Right side plate of a 1.36 kg combat robot, three a year. Origin: wheel axis; y rearward, z up.

- Gearmotor: 23 mm, at (0, 0), leads on top, on a 2.66 mm plate flush outside; M3 at y ±17.
- Weapon shaft: (−114.5, 14), in a metal plate inside. M4 there, at (−66.3, 18.7) and (−89.5, −25.8). Hits bring 3.2 kN.
- Front wall: 9.5 thick, centre (−64.3, −3.2), at 62°. Rear wall: 10 thick, centre (47.6, −3.2), at 105°.
- Motor standoffs: M3 at (−39, 11.5), (−25, 8), (−22.7, −11).
- Guard outside: pegs 8 mm at (−46, −4.5), 6 mm at (47.6, −3.2); screws at (−46.5, 5), (−56, −8), (44.4, 8.9), (50.8, −15.3).
- Lid underside z 21.6, screws y 27.5, −32.5. Floor z −28, screws y 40, −10, −64.

Upside down, the robot rests on its wheels (38.1 mm radius over the spikes, axis 36.8 mm up when on two of them) and this plate; the lid's edge (45.5, 24) must clear the floor.

The plate has to take blows and hold screws in its edges, so it is 10 mm polyethylene, which dents and doesn't crack. It is routed from both faces, then drilled into its edges in a jig.

The front rises into an ear 64.3 mm above the axis. Upside down, that leaves about 2.3 mm under the lid's edge.

Both walls enter pockets 3.2 mm deep, so that tenons carry shear and the screws only clamp. The pocket corners have reliefs for the round cutter.

The gearmotor passes through a 23.4 mm hole with a notch for its leads. A recess outside takes its plate flush.

Three M4 holes share the shaft's 3.2 kN, but unevenly: the one at the shaft takes about 0.6 of it, 1,900/(4 × 10) = 48 MPa. A downward hit also puts about 0.44 of it on the lower hole, and a rearward one about 0.43 on the upper: up to 1,400/(4 × 10) = 35 MPa. Polyethylene yields at about 25 MPa, so all three holes can stretch and are checked after fights.

Between the joints, pockets from inside leave a 1.5 mm skin, and windows go right through the front.

CAD program (CadQuery, mm):

```python
"""Right upright. With holes for the weapon motor's standoffs.

Drawn flat from the wheel axis: x is the robot's y (rearward), y is its z (up). The inner face is on z = 0, the outer on z = -10."""

import math
import cadquery as cq


def sin(degrees):
    return math.sin(math.radians(degrees))


def cos(degrees):
    return math.cos(math.radians(degrees))


def tan(degrees):
    return math.tan(math.radians(degrees))


def along(start, angle, distance):
    """The point that lies that far from start, at that angle."""
    return (start[0] + distance * cos(angle), start[1] + distance * sin(angle))


CLEAR = {2: 2.2, 3: 3.4, 4: 4.5}  # for metric screws
SINK = {2: 4.5, 3: 6.8, 4: 9.0}  # countersinks for ISO 10642 heads
PILOT, PLASTIC_CLEAR, PLASTIC_SINK = 2.3, 3.2, 6.1  # for 3 mm thread-forming screws
INSERT_D = 4
INSERT_DEPTH = 6
LEAD = 0.3  # lead-in chamfer
RELIEF = 1.7  # radius of the router's corner reliefs
PLAY = 0.2  # of tenons and pockets
UPRIGHT_T = 10
DECK = 24
BELLY = -28
COVER_T = 2.4
TOP = DECK - COVER_T  # the lid's seat
MIDDLE = (TOP + BELLY) / 2
REAR_LEAN, REAR_EDGE, REAR_T = 15, 45.5, 10
FRONT_LEAN, FRONT_MID, FRONT_T = 28, -64.3, 9.5
SEAT_FRONT, SEAT_REAR = -40.5, 35  # the lid's wings lie between these


def rear_y(z):
    """The sloping back of uprights, rear wall and guards."""
    return REAR_EDGE + (DECK - z) * tan(REAR_LEAN)


REAR_MID = rear_y(MIDDLE) - REAR_T / 2 / cos(REAR_LEAN)
FRONT_WALL, REAR_WALL = ((FRONT_MID, MIDDLE), 90 - FRONT_LEAN), ((REAR_MID, MIDDLE), 90 + REAR_LEAN)  # middle, slope
FRONT_SCREWS, REAR_SCREWS = (22.8, -21.4), (20, -20)  # along each wall's slope
FRONT_TENON, REAR_TENON, TENON_L = 26, 12, 3
UPRIGHT_NOSE = [(-92, 32.5, 3.5), (-102.5, 64.3, 2), (-106.8, 64.3, 2), (-128.7, 13.3, 1), (-96.2, -33, 1), (-81.3, -33, 1), (-74, BELLY, 3.5)]
EAR_WINDOW = [(-104.7, 50.5, 3.1), (-98, 26.5, RELIEF), (-118, 17.8, RELIEF)]
SIDE_WINDOW = [(-67, 12.8, 4), (-82.3, -18.7, 4), (-92.7, -18.7, RELIEF), (-111.3, 7.6, 3), (-98.5, 13.8, 6)]
UPRIGHT_POCKETS = [[(25, 3, 4), (19.5, 12.5, 2.5), (36, 12.5, 3), (41.5, -13.5, 2.5), (36, -16, 2.5), (36, -24.5, 2.5), (-6, -24.5, 2.5), (-6, -15.5, 2.5), (7, -15.5, 4), (25, -4, 4)],
                   [(-39, 4, 3), (-29.5, 1, 3), (-29.5, -18, 3), (-14, -16, 2.5), (-14, -24.5, 2.5), (-61, -24.5, 2.5), (-55.5, -13.5, 2.5), (-39, -11.5, 4)],
                   [(21, 18.5, 2.5), (5.5, 18.5, 2.5), (15, 7.5, 2.5)], [(-20, 18.5, 2.5), (-5.5, 18.5, 2.5), (-15, 7.5, 2.5)]]
POCKET_DEPTH = 8.5
LID_SIDE_SCREWS, FLOOR_SIDE_SCREWS = (27.5, -32.5), (40, -10, -64)
PILOT_DEPTH = 11
AXLE = (-114.5, 14)
PLATE_BOLTS = [(-66.3, 18.7), (-89.5, -25.8)]
GUARD_REAR = 12.5  # the rear pair of screws runs on into the rear wall
NOSE_SCREWS, HEEL_SCREWS = [(-46.5, 5), (-56, -8)], [along(*REAR_WALL, j * GUARD_REAR) for j in (1, -1)]
GUARD_SCREWS = NOSE_SCREWS + HEEL_SCREWS
GUARD_PEGS = [((-46, -4.5), 8), (REAR_WALL[0], 6)]
PEG_L = 3
GEARMOTOR_D = 23
PLATE_T, MOUNT_R, MOUNT_BOLT, MOUNT_EAR = 2.66, 13.5, 17, 5
LEAD_WAY = (7, 15)  # width and reach of the notch that passes the motor's leads
GEARBOX_ROOM = GEARMOTOR_D + 2 * PLAY
STANDOFFS = [(-39, 11.5), (-25, 8), (-22.7, -11)]


def outline(corners):
    """A polygon; a third number rounds that corner."""
    points = [c[:2] for c in corners]
    shape = cq.Sketch().polygon(points + points[:1])
    for corner in corners:
        if len(corner) > 2 and corner[2]:
            nearest = cq.selectors.NearestToPointSelector((*corner[:2], 0))
            shape = shape.reset().vertices(nearest).fillet(corner[2])
    return shape.reset()


def prism(sketch, height):
    """The sketch drawn up from z = 0."""
    return cq.Workplane("XY").placeSketch(sketch).extrude(height)


def lozenge(radius, ears, ear_radius, height):
    """A disc drawn out to an ear at each of the places."""
    body = cq.Workplane("XY").circle(radius).extrude(height)
    for ear in ears:
        reach, angle = math.hypot(*ear), math.degrees(math.atan2(ear[1], ear[0]))
        spread = math.degrees(math.acos((radius - ear_radius) / reach))
        flanks = [along((0, 0), angle - spread, radius), along(ear, angle - spread, ear_radius), along(ear, angle + spread, ear_radius), along((0, 0), angle + spread, radius)]
        body = body.union(cq.Workplane("XY").polyline(flanks).close().extrude(height))
        body = body.union(cq.Workplane("XY").pushPoints([ear]).circle(ear_radius).extrude(height))
    return body


def turned(profile):
    """A solid of revolution about z from (radius, z) corners."""
    return cq.Workplane("XZ").polyline(profile).close().revolve(360, (0, 0, 0), (0, 1, 0))


def pilot_hole(diameter, depth):
    """The room of a blind drilled hole, from z = 0 down."""
    return turned([(0, 0), (diameter / 2, 0), (diameter / 2, -depth), (0, -depth - diameter / 2 / tan(59))])


def upright_outline():
    shape = outline([(REAR_EDGE, DECK), (SEAT_REAR, DECK), (SEAT_REAR, TOP), (SEAT_FRONT, TOP), (SEAT_FRONT, DECK), *UPRIGHT_NOSE, (rear_y(BELLY), BELLY)])
    return shape.push([(SEAT_REAR - RELIEF, TOP), (SEAT_FRONT + RELIEF, TOP)]).circle(RELIEF, mode="s").reset()


def mortise(wall, length, thickness):
    """The pocket for a wall's tenon, with reliefs in its corners."""
    (x, y), slope = wall
    return (
        cq.Workplane(cq.Plane(origin=(x, y, 0), xDir=(cos(slope), sin(slope), 0), normal=(0, 0, 1)))
        .rect(length + PLAY, thickness + PLAY)
        .extrude(TENON_L + PLAY)
        .rarray(length + PLAY - 1.3 * RELIEF, thickness + PLAY - 1.3 * RELIEF, 2, 2)
        .circle(RELIEF)
        .extrude(TENON_L + PLAY)
    )


def gearbox_way():
    """The hole for the gearmotor, with a notch for its leads."""
    notch = (
        cq.Workplane("XY", origin=(0, LEAD_WAY[1] / 2, 0))
        .rect(*LEAD_WAY)
        .extrude(UPRIGHT_T)
        .edges("|Z")
        .fillet(RELIEF)
    )
    return cq.Workplane("XY").circle(GEARBOX_ROOM / 2).extrude(UPRIGHT_T).union(notch)


def lead_in(diameter, depth):
    """The room of a flat-bottomed hole with a chamfered mouth, from z = 0 down."""
    return turned([(0, 0), (diameter / 2 + LEAD, 0), (diameter / 2, -LEAD), (diameter / 2, -depth), (0, -depth)])


WALL_SCREWS = [along(*FRONT_WALL, s) for s in FRONT_SCREWS] + [along(*REAR_WALL, s) for s in REAR_SCREWS]
MOUNT_BOLTS = [(MOUNT_BOLT, 0), (-MOUNT_BOLT, 0)]
MOUNT_EARS = [*MOUNT_BOLTS, (0, LEAD_WAY[1] - MOUNT_EAR / 2)]  # the third ear covers the notch for the leads
LID_HOLE, FLOOR_HOLE = (INSERT_D, INSERT_DEPTH), (PILOT, PILOT_DEPTH)
UPRIGHT_EDGE_HOLES = [(y, TOP, -1, LID_HOLE) for y in LID_SIDE_SCREWS] + [(y, BELLY, 1, FLOOR_HOLE) for y in FLOOR_SIDE_SCREWS]  # y, z, way in, size

# Drawn with the outer face up, and mirrored at the end
upright = prism(upright_outline(), UPRIGHT_T).cut(gearbox_way())
for window in (SIDE_WINDOW, EAR_WINDOW):
    upright = upright.cut(prism(outline(window), UPRIGHT_T))
for pocket in UPRIGHT_POCKETS:
    upright = upright.cut(prism(outline(pocket), POCKET_DEPTH))
upright = upright.cut(mortise(FRONT_WALL, FRONT_TENON, FRONT_T)).cut(mortise(REAR_WALL, REAR_TENON, REAR_T))

mount = lozenge(MOUNT_R + PLAY / 2, MOUNT_EARS, MOUNT_EAR + PLAY / 2, PLATE_T)
upright = upright.cut(mount.translate((0, 0, UPRIGHT_T - PLATE_T)))

for at, diameter in GUARD_PEGS:
    upright = upright.cut(lead_in(diameter, PEG_L + PLAY).translate((*at, UPRIGHT_T)))

for y, z, way, size in UPRIGHT_EDGE_HOLES:
    hole = pilot_hole(*size).rotate((0, 0, 0), (1, 0, 0), 90 * way)
    upright = upright.cut(hole.translate((y, z, UPRIGHT_T / 2)))

upright = (
    upright.faces(">Z")
    .workplane(origin=(0, 0, UPRIGHT_T))
    .pushPoints(MOUNT_BOLTS)
    .hole(CLEAR[3])
    .pushPoints(GUARD_SCREWS)
    .hole(PILOT)
    .pushPoints([AXLE, *PLATE_BOLTS])
    .cskHole(CLEAR[4], SINK[4], 90)
    .pushPoints(WALL_SCREWS)
    .cskHole(PLASTIC_CLEAR, PLASTIC_SINK, 90)
    .pushPoints(STANDOFFS)
    .cskHole(CLEAR[3], SINK[3], 90)
)

result = upright.mirror("XY")
```
